- Shows the product's name on the front of a laboratory cabinet.
- One line of lettering, 10 mm high and up to 65 mm long.
- Sits on a flat, vertical, powder-coated steel face. Datum: the plate's centre. The flat ends 46 mm to the left at a fold and 20 mm above at a bend; air louvres begin 67 mm below.
- No holes in the face, so that wiping water stays out.
- Wiped with a damp cloth and mild cleaner; no load.
- 400 a year.

A printed, self-adhesive film needs no holes, so I use 0.5 mm PET, which stands wiping and mild cleaners. It is stiff enough to lie flat, and thin enough that a cloth passes over its edge.

The size follows from the lettering. At 74 by 16 mm there are 4.5 mm beside the longest line and 3 mm above and below it. The plate then ends 9 mm short of the fold and 12 mm under the bend, so all of its adhesive bears on flat steel.

The corners have a 1 mm radius, because a sharp corner is the first place for film to lift. At 400 a year I have the outline laser cut, which needs no die.

The model, in CadQuery:

```python
"""Nameplate."""

import cadquery as cq

PLATE_SIZE = (74, 16)
FILM = 0.5

size = PLATE_SIZE
t = FILM

result = (
    cq.Workplane("XY")
    .rect(*size)
    .extrude(t)
    .edges("|Z")
    .fillet(1)
)
```
